The encoder on the back of a motor needs a lid against jets of water and dust. Heights count from the motor's rear face.
- Rear face: 79.5 square, flats 51 wide, corner grooves R6.5; the casting's draft takes 0.3 to 0.6 off each side. M3 threads at (21, 35.5) and each quarter turn, for M3 x 20 screws that enter 5.5.
- Gasket: rubber, 1 thick, to be squeezed by a fifth and no more. It leaves the lobes' outer corners free.
- Encoder inside: 54 across and 19 high; ears to 69.6 across and 7 high.
- Encoder lead: leaves on the +x side at y = 10.5 in a rubber elbow. Its neck is 11.8 wide, 13.4 at the foot, and 18.6 high; its groove will suit your wall. Squeeze it 0.4 all round. The lid must come off without unplugging the lead.
- Height: 25 at most.
- About 95 °C inside; 30,000 a year.

PBT with 30% glass stands the heat, and moulding gives walls, screw columns and lead notch in one shot. Walls are 2 mm with 1° of draft.

The outside follows the motor's section and ends 22.5 above the rear face. The ceiling at 20.5 clears the encoder by 1.5.

Columns in four lobes seat the screw heads at 14.5, in notches 8 deep that are open to the side. The M3 x 20 screws then enter the motor by 5.5.

Four small feet, 0.8 high, stand in the lobes' outer corners. They meet the motor directly and stop the gasket at 0.8, provided that the screws are driven to 0.2 N m and no more. Each screw then pulls 0.2 / (0.2 x 0.003) = 330 N, and a foot of 5.7 mm² bears 58 MPa at most. The plastic stands about 130 MPa cold and half of that at 95 °C. The 1.2 N m that is usual for a steel M3 would put 350 MPa on the foot and crush it.

The notch for the lead is 11 wide and open at the rim. The cover therefore slides over the elbow's neck and off again, with the lead left in place. The notch widens toward the rim, so the rubber is squeezed gradually.

The model, in CadQuery:

```python
"""Encoder cover.

z = 0 is the cover's rim, 0.8 above the motor's rear face; the feet reach down to that face.
BACK_Z, LENGTH, COVER_SEAT_Z, OUTLET_Z and COVER_Z count from the motor's mounting face, 137.5 in front of the rear face.
"""

import math
import cadquery as cq

BODY, FLAT, GROOVE_R, EDGE_R = 79.5, 51, 6.5, 1.5
BACK_Z = 137.5
LENGTH = 160
LOBE_X, LOBE_Y = 21, 35.5  # a screw in a lobe
NOTCH_R = 5
COVER_SEAT_Z = 152
DRAFT = 1
CLEAR = {2: 2.2, 3: 3.4, 4: 4.5}
COVER_WALL = 2
COVER_GAP = 0.8
COLUMN_D = 7.8
COVER_FOOT_D, COVER_FOOT_OUT = 2.8, 2.4
COVER_Z = BACK_Z + COVER_GAP
COVER_H = LENGTH - COVER_Z
OUTLET_Y = 10.5
OUTLET_Z = 150.5
OUTLET_NECK = 11


def pinwheel(x, y):
    return [(x, y), (-y, x), (-x, -y), (y, -x)]


def lean(height, angle):
    """How far a wall of that height leans at that draft."""
    return height * math.tan(math.radians(angle))


COVER_SCREWS = pinwheel(LOBE_X, LOBE_Y)
COVER_FEET = pinwheel(LOBE_X + COVER_FOOT_OUT, LOBE_Y + COVER_FOOT_OUT)


def rounded(points):
    """A flat outline; a third number rounds that corner."""
    flat = cq.Sketch().polygon([p[:2] for p in points + points[:1]])
    for x, y, radius in (p for p in points if len(p) == 3):
        flat = flat.reset().vertices(cq.selectors.NearestToPointSelector((x, y, 0))).fillet(radius)
    return flat.reset()


def drafted(sketch, height, z=0):
    """The sketch drawn out along z from height z; it narrows as it goes."""
    return cq.Workplane("XY", origin=(0, 0, z)).placeSketch(sketch).extrude(height, taper=DRAFT)


def body_corners(size, wall=0.0):
    """The outline of the body, or of the room inside a wall."""
    out, flat, edge = size / 2 - wall, FLAT / 2 - wall, max(EDGE_R - wall, 1)
    quarter = [(out, flat, edge), (flat, flat, GROOVE_R + wall), (flat, out, edge)]
    return [(*pinwheel(x, y)[k], r) for k in range(4) for x, y, r in quarter]


def notch_corners(x, y, radius):
    """A pocket round the screw at x, y that is open to both faces of its lobe."""
    sx, sy = math.copysign(1, x), math.copysign(1, y)
    near_x, near_y, far_x, far_y = x - sx * radius, y - sy * radius, x + sx * 12, y + sy * 12
    return [(near_x, near_y, radius), (far_x, near_y), (far_x, far_y), (near_x, far_y)]


def outlet_notch(play=0.0):
    """The cover's notch for the encoder lead's grommet, in y and z."""
    half, top = OUTLET_NECK / 2 + play, OUTLET_Z - COVER_Z + 5.2 + play
    return [(OUTLET_Y - half - 0.8, 0), (OUTLET_Y + half + 0.8, 0), (OUTLET_Y + half, top, 3), (OUTLET_Y - half, top, 3)]


def cover_room():
    seat, ceiling = COVER_SEAT_Z - COVER_Z, COVER_H - COVER_WALL
    room = drafted(rounded(body_corners(BODY, COVER_WALL)), ceiling)
    for x, y in COVER_SCREWS:
        column = rounded(notch_corners(x, y, COLUMN_D / 2 + lean(seat, DRAFT)))
        pocket = rounded(notch_corners(x, y, NOTCH_R + COVER_WALL))
        room = room.cut(drafted(column, -seat, seat))
        room = room.cut(drafted(pocket, seat - COVER_WALL - ceiling, ceiling))
    return room


def cover_body():
    body = drafted(rounded(body_corners(BODY)), COVER_H).faces(">Z").edges().fillet(0.8)
    for x, y in COVER_SCREWS:
        body = body.cut(drafted(rounded(notch_corners(x, y, NOTCH_R)), COVER_SEAT_Z - LENGTH, COVER_H))
    return body


seat = COVER_SEAT_Z - COVER_Z
foot = cq.Solid.makeCone(COVER_FOOT_D / 2 - 0.05, COVER_FOOT_D / 2, COVER_GAP, pnt=cq.Vector(0, 0, -COVER_GAP))
screw_hole = cq.Solid.makeCone(CLEAR[3] / 2 + lean(seat, 0.6), CLEAR[3] / 2, seat)
outlet = cq.Workplane("YZ", origin=(BODY / 2 - 4, 0, 0)).placeSketch(rounded(outlet_notch())).extrude(5)

result = (
    cover_body()
    .cut(cover_room())
    .union(cq.Workplane("XY").pushPoints(COVER_FEET).eachpoint(lambda loc: foot.moved(loc)))
    .cut(cq.Workplane("XY").pushPoints(COVER_SCREWS).eachpoint(lambda loc: screw_hole.moved(loc)))
    .cut(outlet)
)
```
